The rear hand pushes a scraper plane by this handle, with up to 150 N about 55 mm above its seat. Measured from the point where the fastening's axis meets the flat seat, that axis rakes 23 degrees forward; a 5.4 mm rod on it ends 82 mm up, and takes a nut 11 mm across and 22 mm long. A raked boss 8.5 mm high, 15 mm long and 12 mm across two flats surrounds the rod, centred 1.4 mm ahead at the seat, and a nub 3 mm high, 11 mm long and 7 mm across flats stands 38.5 mm ahead. The seat ends 14 mm behind the datum, and ribs come within about 12 mm of the centre line 52 mm ahead. Owners hold it for hours in dry rooms; make 2,000 a year.

Long use in a bare hand suggests wood, and the slender horn and toe ask for a dense one: rosewood, varnished. The grain runs fore and aft along both, as they would snap across short grain; the fastening squeezes the grip instead.

The handle is routed from a board on both sides. It is 25 mm thick with edges rounded 12 mm, so the grip is nearly oval and the toe fits between the ribs. The horn narrows toward its tip. The cuts that shape the crown and the horn would by themselves leave square edges, which would chafe a hand within hours. So the crown's edge is rounded 2 mm all round, along the top of the horn too. The horn's lower edge fades into the rounding of the grip, and is sanded to the same 2 mm before the handle is varnished.

A 6.5 mm bore follows the raked axis. An 11.2 mm counterbore has its floor 74 mm up, so the rod reaches 8 mm into the nut and the nut sinks into the crown. About 7 mm of wood stays on each side of it, and 5 mm at the rounded crown.

Pockets under the foot fit the flats with 0.2 mm of play and stop the handle twisting. They are longer than boss and nub, whose ends then needn't be accurate.

CAD program (FreeCAD, mm):

```python
"""Tote. The grain runs fore and aft, along the toe and the horn; the stud squeezes the grip across it.

x runs forward and z up. The brief's datum, where the stud's axis meets the seat, is at x = -106.5, z = 6.5.
"""

import FreeCAD as App
import Part
from FreeCAD import Vector

SOLE = 6.5
BOSS_D = 12
BOSS_HEIGHT = 8.5
BOSS_SHIFT = 1.4  # the foot of the tote's boss lies ahead of its stud
NUB_X = -68
NUB_FLATS = 7
TOTE_THICK, TOTE_ROUND, CROWN_ROUND = 25, 12, 2
TOTE_BACK, TOTE_BACK_RADII = [(-119.5, -6), (-118, 44), (-84.5, 89), (-135, 116)], [60, 14]
TOTE_FRONT, TOTE_FRONT_RADII = [(-54, -6), (-54, 13), (-92.5, 27.5), (-27.5, 112)], [13, 19]
TOTE_TOP = [(-120, 110.5), (-80, 101), (-44, 76)]
HORN, HORN_R, HORN_Z = [(-5, 13.3), (-27, 10.7), (-47, 5.5)], 6, 72  # the horn's flank, seen along the stud
TOTE_STUD_X, TOTE_STUD_ANGLE, TOTE_HEIGHT = -106.5, 23, 96  # the height is taken along the stud
BORE_D, WOOD_PLAY = 6.5, 0.2
BOSS_POCKET, NUB_POCKET, NUB_POCKET_DEPTH, POCKET_R = 18, 15, 5, 3.2  # pockets under the tote: close on the flats, long for the cast ends
COUNTERBORE_D = 11.2
BARREL_LENGTH = 22
RECESS_DEPTH = BOSS_HEIGHT + 1.5
TOTE_KEYS = [(TOTE_STUD_X + BOSS_SHIFT, BOSS_POCKET, BOSS_D), (NUB_X, NUB_POCKET, NUB_FLATS)]  # x, length, width across the flats
TOTE_TILT = App.Rotation(Vector(0, 1, 0), TOTE_STUD_ANGLE)
TOTE_AXIS = App.Placement(Vector(TOTE_STUD_X, 0, SOLE), TOTE_TILT)


def nearest(shapes, point):
    """The edge or face whose centre lies nearest to the point."""
    return min(shapes, key=lambda s: s.CenterOfMass.distanceToPoint(point))


def stud_bore(axis, height):
    """Bore for the stud and counterbore for the barrel nut."""
    counterbore = Part.makeCylinder(COUNTERBORE_D / 2, 2 * BARREL_LENGTH, Vector(0, 0, height - BARREL_LENGTH))
    bore = Part.makeCylinder(BORE_D / 2, height).fuse(counterbore)
    bore.Placement = axis
    return bore


def horn_outline():
    left = [Vector(x, y, HORN_Z) for x, y in HORN]
    right = [Vector(x, -y, HORN_Z) for x, y in HORN]
    edges = [
        Part.Arc(*left).toShape(),
        Part.LineSegment(left[-1], right[-1]).toShape(),
        Part.Arc(*reversed(right)).toShape(),
        Part.LineSegment(right[0], left[0]).toShape(),
    ]
    return Part.Face(Part.Wire(edges))


def tote_flanks():
    """The grip's side view, run on past the crown and the base."""
    points = [*TOTE_BACK, (-120, 140), (-45, 125), *reversed(TOTE_FRONT)]
    outline = Part.makePolygon([Vector(x, TOTE_THICK / 2, z) for x, z in [*points, points[0]]])
    flanks = Part.Face(outline).extrude(Vector(0, -TOTE_THICK, 0))
    corners = TOTE_BACK[1:-1] + TOTE_FRONT[1:-1]
    for (x, z), radius in zip(corners, TOTE_BACK_RADII + TOTE_FRONT_RADII):
        flanks = flanks.makeFillet(radius, [nearest(flanks.Edges, Vector(x, 0, z))])
    return flanks


tote = tote_flanks()
side_edges = [e for e in tote.Edges if abs(e.CenterOfMass.y) > 1 and -5 < e.CenterOfMass.z < 115]
tote = tote.makeFillet(TOTE_ROUND, side_edges)

# crown and base
top = [Vector(x, TOTE_THICK, z) for x, z in TOTE_TOP]
base = Part.makePolygon([
    top[-1],
    Vector(TOTE_TOP[-1][0], TOTE_THICK, SOLE),
    Vector(-130, TOTE_THICK, SOLE),
    Vector(-130, TOTE_THICK, 60),
    top[0],
])
profile = Part.Wire([Part.Arc(*top).toShape(), *base.Edges])
tote = tote.common(Part.Face(profile).extrude(Vector(0, -2 * TOTE_THICK, 0)))

# the horn narrows toward its tip
horn = horn_outline().extrude(Vector(0, 0, 40))
tip_x, tip_y = HORN[-1]
horn = horn.makeFillet(HORN_R, [nearest(horn.Edges, Vector(tip_x, y, HORN_Z + 40 / 2)) for y in (-tip_y, tip_y)])
horn_waste = Part.makeBox(60, 2 * TOTE_THICK, 40, Vector(HORN[0][0] - 60, -TOTE_THICK, HORN_Z)).cut(horn)
horn_waste.Placement = TOTE_AXIS
tote = tote.cut(horn_waste)

# the crown's edge, along the top of the horn too; the horn's lower edge is sanded round before varnishing
crown = nearest(tote.Faces, Vector(TOTE_TOP[1][0], 0, TOTE_TOP[1][1]))
tote = tote.makeFillet(CROWN_ROUND, crown.Edges)

tote = tote.cut(stud_bore(TOTE_AXIS, TOTE_HEIGHT))

# pockets for the boss and the nub, sunk along the stud
for (x, length, flats), depth in zip(TOTE_KEYS, (RECESS_DEPTH, NUB_POCKET_DEPTH)):
    width = flats + WOOD_PLAY
    pocket = Part.makeBox(length, width, 2 * depth, Vector(-length / 2, -width / 2, -depth))
    pocket = pocket.makeFillet(POCKET_R, [e for e in pocket.Edges if abs(e.CenterOfMass.z) < depth / 2])
    pocket.Placement = App.Placement(Vector(x, 0, SOLE), TOTE_TILT)
    tote = tote.cut(pocket)

result = tote
Part.show(result)
```
